Operators lift our switchgear's cable covers straight up by 23 mm and then pull them forward. For that we want a handle on the front of each cover, to be gripped with one or both hands, gloved or not.

The cover is a flat, upright steel sheet, 2 mm thick. Measured from its middle and down from its top edge, the handle may use 180 mm to each side and the upper 60 mm; a window begins below that, and the cover's hanging studs sit further out.

The heaviest cover weighs about 85 N. People will also tug at a cover that is still locked, so reckon with 250 N upward or forward. They walk past the row, so nothing should catch on clothes.

Indoor rooms, sometimes damp. Eight a row, 1,200 a year.

The pull is mostly upward, so the handle is a shelf with a front lip: fingers reach up behind the lip and lift under the shelf. It is cut from 3 mm DC01 steel, folded once, closed at each end with a welded cheek of the same steel, and welded to the cover along the rear edges of shelf and cheeks. Both are then powder coated together, which also covers the welds.

The lip is 270 mm long and 36 mm high, with 255 mm free between the cheeks, so two hands fit. Its back stands 23 mm off the cover, which leaves room for gloved fingers, and the space is open below.

Without the cheeks' help, a forward pull of 250 N at the lip's lower edge would bend the shelf with 250 × 34.5 / (260 × 3² / 6) = 22 MPa.

The lip's lower ends are rounded to 18 mm, half its height, so no corner hangs down for a sleeve to catch on. With open ends, the 23 mm gap behind the lip would face whoever walks along the row, and a pocket or strap could slip in and catch. So a 3 mm steel cheek, 23 mm deep and 27 mm high, closes each end between lip and cover. It is flush with the shelf's end, and its upper front corner is rounded to 3 mm to fit the bend. The lip's round end stands less than 5 mm past the cheek, and the weld between them runs in that outer corner.

The part in CadQuery (millimetres):

```python
"""Cover handle. A round-ended grip, open below for the fingers. Its top flange and its two cheeks are welded to the cover.
The origin lies on the cover's front face, at its middle and 24 mm below its top edge; -Y points to the operator."""

import math
import cadquery as cq

HANDLE_W = 270
HANDLE_H = 36
HANDLE_OUT = 26
HANDLE_T = 3

w = HANDLE_W

bend = HANDLE_H / 2 - 2 * HANDLE_T
straight = (w - HANDLE_H) / 2
half = straight + math.sqrt(HANDLE_H ** 2 / 4 - bend ** 2)

grip = (
    cq.Workplane("XZ", origin=(0, -HANDLE_OUT, 0))
    .moveTo(-half, bend)
    .threePointArc((-w / 2, 0), (-straight, -HANDLE_H / 2))
    .lineTo(straight, -HANDLE_H / 2)
    .threePointArc((w / 2, 0), (half, bend))
    .close()
    .extrude(-HANDLE_T)
)

# The section of a sheet of thickness HANDLE_T, bent at the inside radius HANDLE_T.
flange = (
    cq.Workplane("YZ")
    .moveTo(-HANDLE_OUT, 0)
    .lineTo(-HANDLE_OUT, bend)
    .tangentArcPoint((-HANDLE_OUT + 2 * HANDLE_T, HANDLE_H / 2), relative=False)
    .lineTo(0, HANDLE_H / 2)
    .lineTo(0, HANDLE_H / 2 - HANDLE_T)
    .lineTo(-HANDLE_OUT + 2 * HANDLE_T, HANDLE_H / 2 - HANDLE_T)
    .tangentArcPoint((-HANDLE_OUT + HANDLE_T, bend), relative=False)
    .lineTo(-HANDLE_OUT + HANDLE_T, 0)
    .close()
    .extrude(half, both=True)
)

# Closes the right end, so that no pocket or strap slips in behind the lip; its upper front corner fits the bend.
cheek = (
    cq.Workplane("YZ", origin=(half - HANDLE_T, 0, 0))
    .moveTo(0, -bend)
    .lineTo(0, HANDLE_H / 2 - HANDLE_T)
    .lineTo(-HANDLE_OUT + 2 * HANDLE_T, HANDLE_H / 2 - HANDLE_T)
    .tangentArcPoint((-HANDLE_OUT + HANDLE_T, bend), relative=False)
    .lineTo(-HANDLE_OUT + HANDLE_T, -bend)
    .close()
    .extrude(HANDLE_T)
)

result = grip.union(flange).union(cheek).union(cheek.mirror("YZ"))
```
